- This part holds a removable burette upright on its drive and closes the opening in the housing round it.
- Datum: top face of the drive's 4 mm top plate, which has three 4.5 mm holes on a radius of 24.5 mm.
- The burette's 42 mm shank enters from above, and its 48 mm shoulder rests 42 mm above the datum.
- A hand ring with an M52 x 2 internal thread clamps the shoulder. It reaches down to 33 mm.
- The shoulder has a notch 2.05 mm wide, centred on the same angle as one of the three holes and open outward from a radius of 21.8 mm. It must fix the burette's angle.
- The cover's hole is 57.8 mm wide at 27.3 mm height. No liquid may pass there.
- A tray 41.7 mm in diameter and 38 mm high stands inside.
- Piston thrust: 100 N upward. Titrant drips.
- 1,500 a year.

Everything here is round about one axis, so I turn it from stainless tube, which also stands the drips. The bore is 42.1 mm, a close fit for the shank and clear of the tray.

Three M4 threads in the foot set the wall. On a 24.5 mm radius, an outside diameter of 56 mm leaves about 1.5 mm on either side of each thread. The 100 N thrust puts only 33 N on each screw.

The top 7 mm carry the M52 x 2 thread. A relief 3 mm wide and 49 mm in diameter behind it gives the threading tool its run-out, and the ring ends there too. At 27.3 mm height a groove holds a 53 x 2.5 O-ring, which the cover's hole squeezes by about 0.5 mm.

For the angle, I ream a 1.98 mm hole in the top face, on a radius of 23.1 mm, for a 2 mm pin that stands up into the notch. Only 0.05 mm of play remains.

CAD program (CadQuery, mm):

```python
"""Socket."""

from math import cos, radians, sin
import cadquery as cq

SOCKET_OUT = [(28, 0), (28, 32), (24.5, 32), (24.5, 35), (26, 35), (26, 41), (25, 42)]
SOCKET_IN, SOCKET_PCR = [(21.05, 0), (21.05, 41.3), (21.7, 42)], 24.5
SOCKET_GLAND = (26.9, 27.3, 3.4)  # root, height and width of the groove for the O-ring that seals the cover
KEY_PIN_R = 23.1
PIN_HOLE = 1.98


def polar(r, angle):
    return r * cos(radians(angle)), r * sin(radians(angle))


SOCKET_SCREWS = [polar(SOCKET_PCR, a) for a in (90, 210, 330)]


def tapped(points, d, core, z0, z1, z2):
    """Holes from z0, threaded to z1 and drilled to z2."""
    holes = cq.Workplane("XY", origin=(0, 0, z0)).pushPoints(points)
    thread = holes.circle(d / 2).extrude(z1 - z0)
    drilled = holes.circle(core / 2).extrude(z2 - z0)
    return thread.union(drilled)


def gland(root, z, width):
    """The room that an O-ring's groove takes from a shaft."""
    return (
        cq.Workplane("XY", origin=(0, 0, z - width / 2))
        .circle(root + 3)
        .circle(root)
        .extrude(width)
    )


pin_hole = (
    cq.Workplane("XY", origin=(0, KEY_PIN_R, SOCKET_OUT[-1][1]))
    .circle(PIN_HOLE / 2)
    .extrude(-5)
)

socket = (
    cq.Workplane("XZ")
    .polyline(SOCKET_OUT + SOCKET_IN[::-1])
    .close()
    .revolve(360, (0, 0, 0), (0, 1, 0))
    .cut(tapped(SOCKET_SCREWS, 4, 3.3, 0, 9, 12))
    .cut(gland(*SOCKET_GLAND))
    .cut(pin_hole)
)

result = socket
```
